Gloved hands in damp sheds squeeze this grip, the upper one on a strap cutter, with up to 400 N over an 85 mm palm centred 69 mm from the end of the steel tang inside it. Measured from that end, the tang is 8 mm thick and 10 mm deep with rounded corners, arches gently, and steps up on its back to a 16 mm deep shank between 110 and 118 mm; both flat faces have pockets 10 x 4.5 mm and 1 mm deep, at 11 and 27 mm. With the cutter shut, the other handle lies 22 mm below the tang at the front of the palm, and 15 mm must stay free; the maker has moulding presses but no dipping line, and makes 20,000 a year.

400 N over 85 x 13 mm is under 0.4 MPa, so a soft material will do: plasticised PVC, moulded straight over the primed tang because it can't be dipped. The PVC fills the four pockets, so the grip is keyed as well as bonded.

The body is 13 mm thick, which puts 2.5 mm over the middle of each flat face of the tang. Below the tang the wall varies from 1.8 to 2.7 mm, and leaves some 19 mm to the other handle at the front of the palm. The back rises in a hump over the step in the steel and falls about 3 mm behind it, which stops the hand from sliding towards the jaws.

The sides have at least 2 degrees of draft from a parting line along the middle. A pin in the mould stands in the pocket nearest the end and steadies the tang against the flow. It leaves a 2.5 mm hole on one side.

The model, in CadQuery:

```python
"""Upper grip, drawn with the cutter shut.

The origin is on the cutter's pivot, with X along the lower handle: the tang ends at X = 249, and the parting line lies in Z = 0.
"""

from math import cos, radians, sin, tan
import cadquery as cq

DRAFT = 7
EDGE_R = 1.5
SHANK_W, TANG_W, TANG_R = 16, 10, 4.5
PANEL_WALL = 35
KEY_L, KEY_W, KEY_DEPTH, KEY_FROM_END = 10, 4.5, 1, (11, 27)  # pockets in both faces of each tang, which key its grip
UPPER_T = 8
UPPER_ANGLE, OVAL_AT = 12, (64, 26.6)
UPPER_TOP, UPPER_END, ARCH_X = 51.3, 249, 205
GRIP_T, LIP_R, GRIP_DRAFT = 13, 1, 2
STEADY_D = 2.5  # tip of the mould's pin, which steadies the tang by its last pocket and leaves a hole on the far side


def turned(x, y, angle, at=(0, 0)):
    a = radians(angle)
    return at[0] + x * cos(a) - y * sin(a), at[1] + x * sin(a) + y * cos(a)


def upper(along, side):
    """A point on the top (1) or the bottom (-1) of the upper shank, measured along it from OVAL_AT, a point on its middle line."""
    return turned(along, side * SHANK_W / 2, UPPER_ANGLE, OVAL_AT)


# The tang and the end of the shank, as far as OVAL_AT, which lies outside the grip
TANG_OUTLINE = [
    (upper(0, -1), TANG_R), (upper(69, -1), 150),
    ((ARCH_X, UPPER_TOP - TANG_W), 300), ((UPPER_END, UPPER_TOP - TANG_W), TANG_R), ((UPPER_END, UPPER_TOP), TANG_R),
    ((ARCH_X, UPPER_TOP), 300), ((139, 44.8), 8), (upper(70, 1), 5), (upper(0, 1), TANG_R)]
UPPER_KEYS = [(UPPER_END - back, UPPER_TOP - TANG_W / 2) for back in KEY_FROM_END]
UPPER_GRIP = (
    ((100, 44.4), (111, 46.9), (121, 49.2), (128, 50.6), (134, 49.7), (140, 47.4), (146, 47.3), (155, 48.3), (180, 51.1),
     (209, 53.2), (232, 53.4), (239, 53.4), (245, 53.1), (250, 51.1), (252.5, 47.3)),
    ((104.2, 24.5), (116, 26.9), (129, 29.5), (143, 31.8), (158, 34), (171, 35.6), (177, 35.9), (181, 35.9), (186, 37),
     (194, 37.8), (210, 38.8), (232, 39.2), (239, 39.2), (245, 39.5), (250, 41.5), (252.5, 45.3)))


def outline(corners):
    points = [point for point, _ in corners]
    sketch = cq.Sketch().polygon(points + points[:1])
    for (x, y), r in corners:
        sketch = sketch.vertices(cq.selectors.NearestToPointSelector((x, y, 0))).fillet(r).reset()
    return sketch


def make_tang():
    """The forged tang: drafted from the parting, rounded at the bottom of the cavity, and pocketed in both faces."""
    half = (
        cq.Workplane("XY")
        .placeSketch(outline(TANG_OUTLINE))
        .extrude(UPPER_T / 2, taper=DRAFT)
        .faces(">Z").edges().fillet(EDGE_R)
        .copyWorkplane(cq.Workplane("XY", origin=(0, 0, UPPER_T / 2)))
        .pushPoints(UPPER_KEYS)
        .slot2D(KEY_L, KEY_W)
        .cutBlind(-KEY_DEPTH, taper=PANEL_WALL)
    )
    return half.mirror("XY", union=True)


def grip_half(lines):
    """The near half of a grip's outer body, lofted through full sections between its back and its belly."""
    back, belly = (cq.Edge.makeSpline([cq.Vector(*p) for p in line]) for line in lines)
    steps, lean = 48, tan(radians(GRIP_DRAFT))
    sections = []
    for k in range(steps + 1):
        a, b = back.positionAt(k / steps), belly.positionAt(k / steps)
        across = b - a
        up = cq.Vector(lean * (1 - 2 * k / steps), 0, 1) * min(GRIP_T / 2, 0.45 * across.Length)
        arch = [a + across * s + up * h for s, h in ((0, 0), (0.015, 0.8), (0.2, 1.2), (0.8, 1.2), (0.985, 0.8), (1, 0))]
        sections.append(cq.Wire.assembleEdges([cq.Edge.makeBezier(arch), cq.Edge.makeLine(b, a)]))
    half = cq.Workplane(obj=cq.Solid.makeLoft(sections))
    return half.faces("<X").edges(">Z").fillet(LIP_R)


def steady_pin(key, thickness):
    """The mould's pin, which stands in the far pocket of a tang."""
    length = GRIP_T / 2
    return cq.Workplane(obj=cq.Solid.makeCone(
        STEADY_D / 2, STEADY_D / 2 + length * tan(radians(GRIP_DRAFT)), length,
        cq.Vector(*key, KEY_DEPTH - thickness / 2), cq.Vector(0, 0, -1)))


grip = (
    grip_half(UPPER_GRIP)
    .mirror("XY", union=True)
    .cut(make_tang())
    .cut(steady_pin(UPPER_KEYS[0], UPPER_T))
)

result = grip
```
